Trays on a conveyor are pushed sideways against free-turning rollers, which set their position. Each roller needs a support on the conveyor's side rail. Datum: the rail's outer face and its top.

- Rail: a level slot 20 below the top, for M6 slot nuts.
- Tray edge: 20 out from the face. The tray's underside runs 4 above the rail's top.
- Roller: 56 diameter, on an upright M8 stud with a shoulder and a nut. The shoulder sits level with the rail's top, and the tray touches about 13 above it.
- Each roller can be set 2 mm in or out.
- A cylinder pushes with 188 N, shared by two rollers, outward from the rail.
- Six per machine, 72 a year.

The roller's axis has to stand 20 + 28 = 48 mm out from the rail, level with its top. An L of 4 mm S235 gives that with one bend: laser-cut, bent and zinc-plated. Its shelf is 61 mm long and 50 wide, which leaves 13 mm beyond the stud for the nut.

The stud sits in a slot 8.4 wide with 4 mm between its end centres, so the roller moves 2 mm either way.

The back is 34 high, with two 6.6 mm holes 26 apart at the height of the rail's slot. Two screws keep the bracket square. Each roller takes 94 N at 33 mm above them, so 3.1 N m. Across the holes 36.8 mm of width is left: 3100 / (36.8 x 4²/6) = 32 MPa. The 14 mm of back below the screws presses on the rail and keeps the bracket from tipping outward.

The model, in FreeCAD:

```python
"""Roller bracket. The slot lets the roller be set to the tray's edge."""

import FreeCAD as App
import Part
from FreeCAD import Vector
import math

GRID = 40
TRACK_GAUGE = 240
ROLLER_D = 56
TRAY = (360, 320, 15)
CLEAR = {3: 3.4, 4: 4.5, 5: 5.5, 6: 6.6, 8: 9, 10: 11, 12: 13.5}


def angle(width, foot, height, t):
    """An L bracket: its back stands on y = 0 and its foot runs toward -y.

    The flange is bent up at a radius of one thickness.
    """
    def p(y, z):
        return Vector(-width / 2, y, z)

    def bend(r):
        """The middle of the bend's arc of radius r."""
        return p(-2 * t + r * math.sqrt(0.5), 2 * t - r * math.sqrt(0.5))

    profile = Part.Wire([
        Part.makeLine(p(-foot, 0), p(-2 * t, 0)),
        Part.Arc(p(-2 * t, 0), bend(2 * t), p(0, 2 * t)).toShape(),
        Part.makeLine(p(0, 2 * t), p(0, height)),
        Part.makeLine(p(0, height), p(-t, height)),
        Part.makeLine(p(-t, height), p(-t, 2 * t)),
        Part.Arc(p(-t, 2 * t), bend(t), p(-2 * t, t)).toShape(),
        Part.makeLine(p(-2 * t, t), p(-foot, t)),
        Part.makeLine(p(-foot, t), p(-foot, 0)),
    ])
    return Part.Face(profile).extrude(Vector(width, 0, 0))


def slot(length, d, y, height):
    """An upright slot along y, centred on (0, y); length is between the centres of its ends."""
    r = d / 2
    y0, y1 = y - length / 2, y + length / 2
    outline = Part.Wire([
        Part.makeLine(Vector(r, y0, 0), Vector(r, y1, 0)),
        Part.Arc(Vector(r, y1, 0), Vector(0, y1 + r, 0), Vector(-r, y1, 0)).toShape(),
        Part.makeLine(Vector(-r, y1, 0), Vector(-r, y0, 0)),
        Part.Arc(Vector(-r, y0, 0), Vector(0, y0 - r, 0), Vector(r, y0, 0)).toShape(),
    ])
    return Part.Face(outline).extrude(Vector(0, 0, height))


TRACK_SPAN = TRACK_GAUGE + GRID
TRAY_OVERHANG = (TRAY[1] - TRACK_SPAN) / 2
ROLLER_REACH = TRAY_OVERHANG + ROLLER_D / 2


def side_bracket(reach):
    """Drawn upside down: its back lies on the track and its shelf is level with the track's top."""
    body = angle(50, reach + 13, GRID / 2 + 14, 4)
    holes = [Part.makeCylinder(CLEAR[6] / 2, 4, Vector(x, 0, GRID / 2), Vector(0, -1, 0)) for x in (-13, 13)]
    return body.cut(holes)


bracket = side_bracket(ROLLER_REACH)
bracket = bracket.cut(slot(4, 8.4, -ROLLER_REACH, 4))

result = bracket
Part.show(result)
```
